- The last shaft in a drum motor's gearbox: a wheel drives it, and it drives the drum's ring gear at 4 to 1.
- Datum: z = 0 at the outer thrust washer's free face, positive towards the motor.
- Ring gear: 60 teeth, module 1, shift +0.3, z -11.2 to -2; centres 22.5 mm apart. A turning face at z -11.5.
- Needle bearings: 10 mm bore, z 0.75 to 10.75; 6 mm bore, z 28.25 to 36.25.
- Second thrust washer ends at z 11.5.
- Wheel: 8 mm wide, 8.5 mm bore, 3 x 3 x 6 key, from z 11.65.
- A neighbouring gear's tips pass 3.6 mm from this axis, z 20.3 to 27.4.
- Tooth force 430 N, 1,250 N at a start, both directions.
- Oil bath; 3,000 a year.

Four to one against 60 teeth means 15 teeth, and a shift of +0.3 strengthens their roots. Teeth and shaft are one piece of 16MnCr5: hobbed, case hardened and ground on the journals, which serve as the needle bearings' inner races.

The pinion is 10.5 mm wide and overhangs the larger bearing. The mesh's middle is 12.1 mm from that bearing's middle, so 458 N of total tooth force bends the 10 mm journal to about 56 MPa, or 164 MPa at a start. The keyed seat sees about twice that. The worst place is the root of the 6 mm part: in the harder direction, with the wheel's force counted, the far bearing's 227 N acts 12.6 mm away and bends it to 135 MPa, or 393 MPa at a start. A sharp corner there would invite a fatigue crack: even with a radius of 0.1 mm, the stress would peak at about 3 times that. The corner's radius of 0.4 mm brings the peak down to about 1.9 times, and ends 0.25 mm short of the passing gear. The journal is thinner than the 13.1 mm root circle, so the hob can run out over it.

From there the shaft steps down in one direction: 10 mm, 8.52 mm for the wheel, 6 mm for the far bearing. Everything slides on from that end. The 6 mm part also clears the passing gear by 0.6 mm. The wheel's seat is 0.02 mm tight and helps the short key.

CAD program (build123d, mm):

```python
"""Output pinion. z = 0 at its toothed end, which is z -10.65 in the brief; positive towards the motor."""

from math import acos, atan, cos, degrees, hypot, pi, radians, sin, tan
from build123d import *


def record(fields):
    """A kind of part, whose sizes go by these names."""
    return lambda *sizes: type("Record", (), dict(zip(fields.split(), sizes)))


EDGE = 0.3
HOUSING_L = 24.5
PRESS = 0.02
END_PLAY = 0.15
CHAMFER = 0.5
Ring = record("bore d w")
Key = record("w h l shaft hub")
NEEDLE, LAY_NEEDLE = Ring(10, 14, 10), Ring(6, 10, 8)  # HK1010, HK0608
THRUST = Ring(10.1, 16, 0.5)
OUTPUT_KEY = Key(3, 3, 6, 1.8, 1.4)
LAY_JOURNAL_L = 9
LAY_ROOT_R = 0.4  # where the 6 mm part meets the wheel's seat; a sharp corner would start a fatigue crack
COLLAR_L = 2
Gear = record("module teeth shift helix w")
MIDDLE_WHEEL = Gear(0.5, 53, -0.3, -15, 7)
MIDDLE_PINION, OUTPUT_WHEEL = Gear(0.6, 13, 0.3, 0, 9.2), Gear(0.6, 46, -0.3, 0, 8)
OUTPUT_PINION = Gear(1, 15, 0.3, 0, 10.5)
BACKLASH = 0.03
OUTPUT_SEAT = 8.5
GEAR_BOSS = 10
GEAR_PAD = 20.5


def pitch_r(gear):
    return gear.module * gear.teeth / cos(radians(gear.helix)) / 2


def tip_d(gear):
    return 2 * (pitch_r(gear) + gear.module * (1 + gear.shift))


def polar(r, angle):
    return r * cos(radians(angle)), r * sin(radians(angle))


HUB_AT = HOUSING_L + COLLAR_L
PAD_AT = HUB_AT + GEAR_PAD
OUTPUT_AT = HUB_AT + GEAR_BOSS - THRUST.w - END_PLAY - OUTPUT_PINION.w
OUTPUT_WHEEL_AT, MIDDLE_WHEEL_AT = PAD_AT + THRUST.w + END_PLAY, PAD_AT + END_PLAY + MIDDLE_PINION.w
LAY_END = MIDDLE_WHEEL_AT + MIDDLE_WHEEL.w + LAY_JOURNAL_L
OUTPUT_KEY_AT = OUTPUT_WHEEL_AT - OUTPUT_AT + OUTPUT_WHEEL.w / 2


def half_section(*points):
    """The half section of a round piece, from (diameter, z) corners."""
    Polygon(*[(d / 2, z) for d, z in points], align=None)


def steps(start, *lengths, edge=CHAMFER):
    """Corners of a stepped shaft from start, each step (diameter, where it ends). Edges are chamfered; steps too low for a shoulder are cones."""
    def corner(d, beside, z, way):
        size = min(edge, round((d - beside) / 8, 1))
        return [(d, z)] if d < beside else [(d, z + way * CHAMFER)] if d - beside < 1 else [(d - 2 * size, z), (d, z + way * size)]

    points, sizes = [], [0, *(d for d, _ in lengths), 0]
    for before, (d, end), after in zip(sizes, lengths, sizes[2:]):
        points += corner(d, before, start, 1) + corner(d, after, end, -1)[::-1]
        start = end
    return points


def shaft_section(points):
    half_section((0, points[0][1]), *points, (0, points[-1][1]))


def tooth_flanks(gear, inner=False):
    """The rising and falling involute of each tooth, the first on +x; of each gap, for an inner gear."""
    m, r, alpha = gear.module, pitch_r(gear), atan(tan(radians(20)) / cos(radians(gear.helix)))
    root, tip = r + m * (gear.shift - (1 if inner else 1.25)), r + m * (gear.shift + (1.25 if inner else 1.1))
    base = r * cos(alpha)
    half = (pi / 2 + 2 * gear.shift * tan(radians(20))) / gear.teeth + (BACKLASH if inner else -BACKLASH) / (2 * r) + tan(alpha) - alpha
    radii = [root + (tip - root) * k / 5 for k in range(6)]
    flank = [(s, degrees(half - tan(a := acos(min(base / s, 1))) + a)) for s in radii]
    turns = [360 * k / gear.teeth for k in range(gear.teeth)]
    return [[polar(s, turn + side * a) for s, a in flank[::-side]] for turn in turns for side in (-1, 1)]


def make_teeth(gear, inner=False):
    flanks = tooth_flanks(gear, inner)
    with BuildSketch() as outline:
        with BuildLine():
            for flank, following in zip(flanks, flanks[1:] + flanks[:1]):
                Spline(*flank)
                RadiusArc(flank[-1], following[0], -hypot(*flank[-1]))
        make_face()
    if gear.helix:
        return Solid.extrude_linear_with_rotation(outline.face(), (0, 0, 0), (0, 0, gear.w), degrees(gear.w * tan(radians(gear.helix)) / pitch_r(gear)))
    return Solid.extrude(outline.face(), (0, 0, gear.w))


def make_gaps(gear):
    """What the hob takes from a blank."""
    return Solid.make_cylinder(tip_d(gear), gear.w) - make_teeth(gear)


OUTPUT_OUTSIDE = steps(
    0, (tip_d(OUTPUT_PINION), OUTPUT_PINION.w), (NEEDLE.bore, OUTPUT_WHEEL_AT - OUTPUT_AT),
    (OUTPUT_SEAT + PRESS, OUTPUT_WHEEL_AT + OUTPUT_WHEEL.w - OUTPUT_AT), (LAY_NEEDLE.bore, LAY_END - OUTPUT_AT), edge=EDGE)
outside = OUTPUT_OUTSIDE
gear = OUTPUT_PINION
teeth_at = 0
key = OUTPUT_KEY
seat_d = OUTPUT_SEAT
key_at = OUTPUT_KEY_AT

with BuildPart() as shaft:
    with BuildSketch(Plane.XZ) as section:
        shaft_section(outside)
        fillet(section.vertices().sort_by_distance((LAY_NEEDLE.bore / 2, OUTPUT_WHEEL_AT + OUTPUT_WHEEL.w - OUTPUT_AT))[0], LAY_ROOT_R)
    revolve(axis=Axis.Z)
    add(Pos(0, 0, teeth_at) * make_gaps(gear), mode=Mode.SUBTRACT)
    if key:
        with BuildSketch(Plane.YZ.offset(seat_d / 2 - key.shaft)), Locations((0, key_at)):
            SlotOverall(key.l, key.w, rotation=90)
        extrude(amount=key.w, mode=Mode.SUBTRACT)

result = shaft.part
```
